Seven of these bars form the commutator of a small 12 V motor, 35,000 a year in all. They lie round a polymer hub that is moulded about them, and afterwards all seven are turned together to a 3.6 mm track.

Measured back from the front of the commutator, two carbons, 1.2 mm wide round the track, press on it from 1.8 to 4.0 mm with 0.16 N each. At the front, a 0.2 mm winding wire is welded to each bar outside the hub's 5.2 mm collar, which fills the space from 0.35 to 1.15 mm. The hub ends at 5.6 mm. The steel shaft inside is 1.47 mm across and must stay insulated. The current is 0.35 A in steady running and 0.7 A at peak. At 8,000 rpm no bar may lift at either end.

Copper carries the current and welds to the winding wire. At 35,000 a year, the bar is blanked from 0.35 mm strip and formed.

Seven bars share a 3.6 mm circle, a pitch of 1.62 mm. A width of 1.3 mm leaves gaps of about 0.3 mm, a quarter of the carbon's width. The strip goes in flat and the track is turned round, which leaves 0.30 mm of copper in the middle of each bar and about 0.18 mm at its edges.

The front end bends outwards into a riser that reaches 7.6 mm across, which gives the weld 1.2 mm of clear length outside the collar. The rear end narrows to a toe 0.6 mm wide, hooked inwards at 45°. The hub's plastic closes over the toe and the riser's root, so both ends are held down. The toe stops about 0.35 mm short of the shaft.

CAD program (build123d, mm):

```python
"""Segment. The track is trued on the moulded rotor, which leaves gaps of 0.3 mm. The winding's tap is welded to the riser."""

import math
from build123d import *

STAND_OFF = 0.15
HUB_COLLAR_L = 0.8
HUB_NOSE_L = 1.3
TRACK_D = 3.6
SKIM = 0.05
SEGMENT_T, SEGMENT_W, SEGMENT_L, SEGMENT_R, RISER_D = 0.35, 1.3, 4.3, 0.3, 7.6
TOE_W, TOE_NECK, TOE_L, TOE_ANGLE = 0.6, 0.3, 0.65, 45  # the hook at a segment's free end
BAR_R = TRACK_D / 2 + SKIM - SEGMENT_T / 2  # to the middle of a segment's thickness
TRACK_Z = SEGMENT_T + HUB_COLLAR_L + STAND_OFF  # where the trued track begins on a segment
UP = (Align.CENTER, Align.CENTER, Align.MIN)


def polar(r, angle):
    return r * math.cos(math.radians(angle)), r * math.sin(math.radians(angle))


def segment_blank():
    """One commutator bar as it goes into the mould, about the axis, its middle on +x: a riser, the bar, and a narrow toe that hooks inward."""
    knee = SEGMENT_L + TOE_NECK
    along, inward = polar(TOE_L, TOE_ANGLE)
    with BuildPart() as p:
        with BuildLine(Plane.XZ) as way:
            FilletPolyline((RISER_D / 2, SEGMENT_T / 2), (BAR_R, SEGMENT_T / 2), (BAR_R, knee), (BAR_R - inward, knee + along), radius=SEGMENT_R + SEGMENT_T / 2)
        with BuildSketch(Plane.YZ.offset(RISER_D / 2)):
            Rectangle(SEGMENT_W, SEGMENT_T, align=(Align.CENTER, Align.MIN))
        sweep(path=way.line)
        with Locations((0, 0, SEGMENT_L)), GridLocations(0, TOE_W + SEGMENT_W, 1, 2):
            Box(RISER_D, SEGMENT_W, HUB_NOSE_L, align=UP, mode=Mode.SUBTRACT)
    return p.part


with BuildPart() as p:
    add(segment_blank())
    with BuildSketch(Plane.XY.offset(TRACK_Z)):
        Circle(RISER_D / 2)
        Circle(TRACK_D / 2, mode=Mode.SUBTRACT)
    extrude(amount=SEGMENT_L, mode=Mode.SUBTRACT)

result = p.part
```
